Three swinging wheel carriers on a rover are pushed on fixed axles from outside. Each needs a stop at the axle's end, so that it can swing but not slide off. The fitters must be able to remove it for service.

- Datum: the stop's running face, on the axle's axis; z toward the axle's end.
- Axle: 19.93 mm, hollow with a 14 mm bore near its end, with a 5 mm cross hole at z 7. It ends at z 15. The cross holes stand upright.
- Rear carrier: its beam crosses above the axle's end, with its underside 27 mm over the axle's axis, and reaches out to z 8.
- The running face meets the flange of a composite bush, 30 mm across.
- Thrust: up to 500 N outward, when a wheel slides sideways into a kerb.
- The carrier swings slowly, by 23° at most each way.
- Soil and wet grass.
- Six a year.

A circlip would need a groove in an axle whose wall is only 3 mm, and its narrow edge would dig into the bush. A plain collar with a pin through collar and axle uses the cross hole that is already there.

It is turned from 6061-T6, bored to 20 mm and anodised. The 40 mm outside covers the bush's 30 mm flange all round. It also gives the 5 mm spring pin 10 mm of wall at each side: 500 N spread over 2 x 10 x 5 mm is 5 MPa.

The length is 14 mm, so the pin sits in the middle with 4.5 mm of metal before and behind it, and the axle's end stands 1 mm out. The outer edges have 1 mm chamfers, the bore 0.5 mm ones to start it on the axle. For service the pin is driven out with a punch. With an upright cross hole, that works only on the two side carriers. At the rear the beam is 7 mm above the collar: no punch gets in from above, and a pin driven up from below strikes the beam with 33 mm still in the collar. So the rear axle's designer is asked to drill that axle's 5 mm cross hole level, a quarter turn from upright and still 8 mm from the axle's end. The pin then goes in and out sideways, below the beam, and the same round collar serves all three carriers.

The model, in FreeCAD:

```python
"""Pivot collar."""

import FreeCAD as App
import Part
from FreeCAD import Vector

Y, Z = Vector(0, 1, 0), Vector(0, 0, 1)
LEAD_IN = 0.5
FLANGED_BUSH_COMPOSITE_BORE = 20  # shaft diameter
PIVOT_D = FLANGED_BUSH_COMPOSITE_BORE
COLLAR_D = 40
COLLAR_L = 14
CROSS_PINS = {"Collar pin": (5, COLLAR_D), "Cross pin": (5, 28), "Sprocket pin": (4, 18)}  # spring pins: diameter, length


def section(*corners):
    """Half section of a round piece as (radius, z); a third number chamfers that corner."""
    points = []
    for before, corner, after in zip(corners[-1:] + corners[:-1], corners, corners[1:] + corners[:1]):
        here = Vector(corner[0], 0, corner[1])
        if len(corner) > 2:
            for other in (before, after):
                along = Vector(other[0], 0, other[1]) - here
                points.append(here + along * (corner[2] / along.Length))
        else:
            points.append(here)
    return points


def turned(points):
    profile = Part.Face(Part.makePolygon(points + points[:1]))
    return profile.revolve(Vector(0, 0, 0), Z, 360)


PIVOT_COLLAR = section((PIVOT_D / 2, 0, LEAD_IN), (COLLAR_D / 2, 0, 1), (COLLAR_D / 2, COLLAR_L, 1), (PIVOT_D / 2, COLLAR_L, LEAD_IN))


def pin_holes(pin, zs):
    """Across the z axis, along y."""
    d, length = CROSS_PINS[pin]
    return [Part.makeCylinder(d / 2, 2 * length, Vector(0, -length, z), Y) for z in zs]


collar = turned(PIVOT_COLLAR)
collar = collar.cut(pin_holes("Collar pin", [COLLAR_L / 2]))

result = collar
Part.show(result)
```
